The right thigh of a powered leg needs an outer cover over its drive and electronics. Datum: the hip axis and the chassis' outer face.

- Chassis outline: 110 mm round at the hip, blending into a body 92 wide that ends round at 312 below.
- Inside: the drive, 100 mm across up to 33 high, with screw heads near its rim up to 37; then its motor, 85 across up to 56, with a sensor on top up to 58.8 at the axis.
- A hand rail passes outside; stay under 66.
- Four screws come through the chassis at 55 and 228 below, 38 either side, into blocks glued in the cover.
- Front: a key pad whose body is 35.4 x 18.8, at 82 below, 16 high.
- Rear: two 12 mm panel sockets, one on the barrel 34 degrees behind straight up, 41 high; one on the flank at 216 below, 36 high.
- The electronics give off heat.
- Wiped daily with disinfectant; flame-retardant. 120 a year.

A deep, closed shell at 120 a year suits vacuum forming: one simple mould, and the openings are trimmed afterwards. I use flame-retardant ABS with a 2.7 mm wall. The mould must shape the inside: the sheet thins unevenly as it stretches, and this then shows only outside and leaves the small gaps to the drive alone.

The walls lean in by 3 degrees so that the shell leaves the mould. That costs room where the drive is widest: 33 mm up, the inside radius is about 50.6 mm against the drive's 50. The top is level at 62 mm, which leaves 0.5 mm over the sensor, and it slopes gently down toward the knee. Its edge has a 16 mm radius, so that the sheet doesn't thin at a corner and a cloth wipes it clean.

The rim stops 0.3 mm above the chassis and can't rub. Openings are a 36 x 20 mm window for the key pad, two 12.2 mm holes for the sockets, and seven slots of 2.5 x 24 mm in the front flank for the heat.

CAD program (build123d, mm):

```python
"""Thigh cover right. x runs down the leg from the hip axis; the chassis' outer face lies at z = DECK; once mirrored, the front is at +y."""

import math
from build123d import *

X, Y, Z = Vector(1, 0, 0), Vector(0, 1, 0), Vector(0, 0, 1)
HOUSING = {"Thigh": 312, "Shank": 294}
BARREL_R = 55
BODY_HALF = 46
DECK = 30
COVER_TOP = 92
COVER_EDGE = 16
COVER_WALL = 2.7
COVER_DRAFT = 3
COVER_SLOPE = math.tan(math.radians(COVER_DRAFT))
KEY_AT = (82, 46)
KEY_CUT = (36, 20)
VENT_AT, VENT_PITCH, VENT_COUNT, VENT_L = (155, 52), 9.2, 7, 24
SOCKETS = {"Thigh": [(0, 71, 146), (216, 66, 90)], "Shank": [(150, 68, 90)]}  # x, z and angle
SOCKET_D = 12


def polar(r, angle):
    return r * math.cos(math.radians(angle)), r * math.sin(math.radians(angle))


def block(xs, ys, zs, r=0, along=Axis.Z, mode=Mode.ADD):
    """A box between limits, with its edges along one axis rounded."""
    low, size = zip(*((min(v), abs(v[1] - v[0])) for v in (xs, ys, zs)))
    box = Solid.make_box(*size, Plane(low))
    add(box.fillet(r, box.edges().filter_by(along)) if r else box, mode=mode)


def pocket(xs, ys, zs, r=0, along=Axis.Z):
    block(xs, ys, zs, r, along, Mode.SUBTRACT)


def boss(d, points, way, length, mode=Mode.ADD):
    add([Solid.make_cylinder(d / 2, length, Plane(p, z_dir=way)) for p in points], mode=mode)


def holes(d, points, way, depth):
    boss(d, points, way, depth, Mode.SUBTRACT)


def path_through(points, closed=False):
    """Lines through points (u, v), with an arc at each one that is given as (u, v, radius)."""
    spots, corners = [Vector(p[0], p[1]) for p in points], []
    for k, p in enumerate(spots):
        if len(points[k]) < 3:
            corners.append([p])
            continue
        a, b, r = (spots[k - 1] - p).normalized(), (spots[(k + 1) % len(spots)] - p).normalized(), points[k][2]
        half = math.acos(a.dot(b)) / 2
        corners.append([p + a * (r / math.tan(half)), p + (a + b).normalized() * (r / math.sin(half) - r), p + b * (r / math.tan(half))])
    edges = []
    for k, corner in enumerate(corners):
        if len(corner) == 3:
            edges.append(Edge.make_three_point_arc(*corner))
        if closed or k + 1 < len(corners):
            edges.append(Edge.make_line(corner[-1], corners[(k + 1) % len(corners)][0]))
    return Wire(edges)


def outline(points):
    return Face(path_through(points, closed=True))


def prism(points, along, limits, mode=Mode.ADD):
    """An outline in (y, z), (x, z) or (x, y), extruded along "x", "y" or "z" between limits."""
    plane, way = {"x": (Plane.YZ, X), "y": (Plane.XZ, Y), "z": (Plane.XY, Z)}[along]
    extrude(Pos(way * limits[0]) * (plane * outline(points)), limits[1] - limits[0], dir=way, mode=mode)


def about(half, middle=0):
    return middle - half, middle + half


def housing_plan(link, inset=0):
    with BuildSketch() as plan:
        Circle(BARREL_R - inset)
        with Locations(((HOUSING[link] - BODY_HALF) / 2, 0)):
            SlotCenterToCenter(HOUSING[link] - BODY_HALF, 2 * (BODY_HALF - inset))
        fillet([v for v in plan.vertices() if 0 < v.X < BARREL_R], 70 + inset)
    return plan.sketch


def cover_body(link, inset, skirt=0):
    """The cover's skin, or the room inside it: level over the drive, then sweeping in toward the lower end."""
    end, top, low = HOUSING[link], COVER_TOP - inset, DECK - skirt
    with BuildPart() as body:
        extrude(Pos(0, 0, low) * housing_plan(link, inset), COVER_TOP)
        draft([f for f in body.faces() if abs(f.normal_at().Z) < 0.1], Plane.XY.offset(DECK), COVER_DRAFT)
        prism([(-60, low), (-60, top), (end - 95, top, 1600 - inset), (end + 5, top - 9), (end + 5, low)], "y", about(60), Mode.INTERSECT)
        walls = [f for f in body.faces() if abs(f.normal_at().Z) < 0.1]
        fillet({e for f in walls for e in f.edges() if e.bounding_box().min.Z > DECK + 20}, COVER_EDGE - inset)
    return body.part


def on_wall(x, z, angle):
    """A frame on a cover's skin, with z outward: round the barrel (x = 0) or on a flank."""
    out = Vector(polar(1, angle))
    reach = (BODY_HALF if x else BARREL_R) - (z - DECK) * COVER_SLOPE
    return facing(Vector(x, 0, z) + out * reach, out + Z * COVER_SLOPE, Z.cross(out))


def cover(link):
    skin, room, front = cover_body(link, 0, -0.3), cover_body(link, COVER_WALL), (-BODY_HALF, 0)
    with BuildPart() as shell:
        add(skin)
        add(room, mode=Mode.SUBTRACT)
        for socket in (on_wall(*at) for at in SOCKETS[link]):
            holes(SOCKET_D + 0.2, [spot(socket, Z)], heading(socket, -Z), 6)
        pocket(about(KEY_CUT[0] / 2, KEY_AT[0]), front, about(KEY_CUT[1] / 2, KEY_AT[1]), 2, Axis.Y)
        for k in range(VENT_COUNT):
            pocket(about(1.25, VENT_AT[0] + k * VENT_PITCH), front, about(VENT_L / 2, VENT_AT[1]), 1.2, Axis.Y)
    return shell.part


def spot(frame, point):
    return (frame * Pos(Vector(point))).position


def heading(frame, way):
    return spot(frame, way) - frame.position


def facing(at, z, x=None):
    return Location(Plane(at, x_dir=x, z_dir=z))


result = mirror(cover('Thigh'), Plane.XZ)
```
